Please design the scale plate of a 100 mm vacuum gauge reading -100 to 0 kPa, in 2 kPa steps. Positions are from the pointer's axis, x right and y up; angles run anticlockwise from the right.

-100 kPa is at 225° and the full scale spans 270° clockwise. A stop holds the pointer one division short of the end, at -39.6°, and the zero mark belongs there. The stop has a 1.6 mm stud at (28.6, -25.9) and takes under 0.1 N. The pointer is 1 mm wide at its tip, 42 mm out; its 5 mm hub passes through the plate.

The plate rests on four posts: M2 at (±9, -26.5) and M3 at (±18.5, -26.5). The M3 screws also clamp a contact unit's feet onto its front. Three leads pass back through its plane near y = -40, within 13 mm of the centreline.

The case bore is 98.4 mm and the window 89 mm. The whole gauge hangs on its pipe thread, so keep weight down. 20,000 a year.

The scale is only as true as the marks are to the mounting holes and the stop. At 38.5 mm radius, 1 mm of error is 1.5°, or 0.55 kPa. I therefore cut the outline and holes and engrave the marks in one laser set-up.

The sheet is 0.8 mm aluminium, about 14 g; steel would weigh some 42 g. Marks 0.3 mm deep leave 0.5 mm beneath them and hold the ink over white paint.

The disc is 95 mm across, 1.7 mm clear of the case all round. Ticks are 0.5 mm wide and run from 38.5 to 44 mm radius, so the pointer's tip ends among them and they lie inside the window's edge. Every 10 kPa has a longer or bolder mark, and zero has a broad bar.

With marks alone, without figures and a unit, the gauge can't be read. So -100, -80, -60, -40, -20 and 0 are engraved upright inside their bold marks, and "kPa" at (0, 20), all 4 mm high and in the same set-up. The figures are centred 28 mm out, 2 to 5 mm inside their marks, where -100 clears the contact unit's foot by 1 mm. Their strokes are 0.5 mm wide, like the ticks.

The 2.1 mm holes fit the M2 screws closely and set the dial's angle; the M3 holes are looser, at 3.2 mm. A 7 mm centre hole clears the hub by 1 mm. A notch 28 mm wide, from y = -36 down, lets the leads through.

The part in build123d (millimetres):

```python
"""Dial."""

from build123d import *

RIGHT = (Align.MIN, Align.CENTER)
DIAL_D = 95
DIAL_T = 0.8
DIAL_SCREWS = [(-9, -26.5), (9, -26.5)]  # under the contact group
NOTCH_W, NOTCH_Y, NOTCH_CORNER = 28, -36, 3
FULL_VACUUM, SWEEP, DIVISIONS = 225, 270, 50
REST = FULL_VACUUM - SWEEP + SWEEP / DIVISIONS  # the stop takes up the first division, and the zero mark stands there
TICK, LONG_TICK, BOLD_TICK, ZERO_BAND = (38.5, 44, 0.5), (36.5, 44, 0.5), (34.5, 38.5, 1.8), (36.8, 38.5, 5.6)  # from radius, to radius, width
NEEDLE_W = 1
PEG_D = 2.4
PEG_STUD = 1.6
ZERO_STOP = Rot(0, 0, REST) * Pos(38.5, -(NEEDLE_W + PEG_D) / 2)
FEET = [(-18.5, -26.5), (18.5, -26.5)]
TICKS = [(FULL_VACUUM - n * SWEEP / DIVISIONS, *size) for n in range(DIVISIONS) for size in {0: [TICK, BOLD_TICK], 5: [LONG_TICK]}.get(n % 10, [TICK])]
TICKS += [(REST, *BOLD_TICK), (REST, *ZERO_BAND)]
# Figures and unit, drawn in strokes so that they need no font. Points run from a character's middle; with the stroke's width it is 4 mm high.
FIGURE_R, STROKE_W, STROKE_BEND, CHARACTER_PITCH = 28, 0.5, 0.7, 2.9  # the radius keeps -100 clear of the contact unit's foot
RING = [[(0, 1.75), (x, 1.75), (x, -1.75), (0, -1.75)] for x in (-0.9, 0.9)]
CHARACTERS = {
    "-": [[(-0.7, 0), (0.7, 0)]],
    "0": RING,
    "1": [[(0.2, -2), (0.2, 2)], [(0.2, 1.75), (-0.7, 0.95)]],
    "2": [[(-0.9, 1.75), (0.9, 1.75), (0.9, 0), (-0.9, 0), (-0.9, -1.75), (0.9, -1.75)]],
    "4": [[(0.5, -2), (0.5, 2)], [(-1.15, -0.9), (1.15, -0.9)], [(0.5, 1.75), (-0.9, -0.9)]],
    "6": [[(0.9, 1.75), (-0.9, 1.75), (-0.9, -1.75), (0, -1.75)], [(-0.9, 0), (0.9, 0), (0.9, -1.75), (0, -1.75)]],
    "8": [*RING, [(-0.9, 0), (0.9, 0)]],
    "k": [[(-0.9, -2), (-0.9, 2)], [(-0.9, -0.7), (0.7, 0.6)], [(-0.2, -0.13), (0.8, -1.85)]],
    "P": [[(-0.9, -2), (-0.9, 2)], [(-0.9, 1.75), (0.9, 1.75), (0.9, 0), (-0.9, 0)]],
    "a": [[(0.9, -2), (0.9, 0.75)], [(0.9, 0.5), (-0.9, 0.5), (-0.9, -1.75), (0.9, -1.75)]],
}
LETTERING = [(str(20 * n - 100), Rot(0, 0, FULL_VACUUM - 10 * n * SWEEP / DIVISIONS) * Pos(FIGURE_R, 0)) for n in range(5)]
LETTERING += [("0", Rot(0, 0, REST) * Pos(FIGURE_R, 0)), ("kPa", Pos(0, 20))]
DIAL_HOLES = [((0, 0), 7), *[(p, 3.2) for p in FEET], *[(p, 2.1) for p in DIAL_SCREWS], (tuple(ZERO_STOP.position)[:2], PEG_STUD + 0.1)]

with BuildPart() as dial:
    with BuildSketch():
        Circle(DIAL_D / 2)
        with Locations((0, NOTCH_Y)):  # for the leads
            RectangleRounded(NOTCH_W, NOTCH_W, NOTCH_CORNER, align=(Align.CENTER, Align.MAX), mode=Mode.SUBTRACT)
    extrude(amount=DIAL_T)
    for place, d in DIAL_HOLES:
        with Locations(place):
            Hole(d / 2)
    with BuildSketch(Plane.XY.offset(DIAL_T)):
        for angle, inner, outer, width in TICKS:
            with Locations(Rot(0, 0, angle) * Pos(inner, 0)):
                Rectangle(outer - inner, width, align=RIGHT)
        for text, place in LETTERING:
            for n, character in enumerate(text):
                x, y = place.position.X + (n - (len(text) - 1) / 2) * CHARACTER_PITCH, place.position.Y
                for stroke in CHARACTERS[character]:
                    points = [(x + across, y + up) for across, up in stroke]
                    with BuildLine():
                        if len(points) == 2:
                            Line(*points)
                        else:
                            FilletPolyline(*points, radius=STROKE_BEND)
                    trace(line_width=STROKE_W)
    extrude(amount=-0.3, mode=Mode.SUBTRACT)

result = dial.part
```
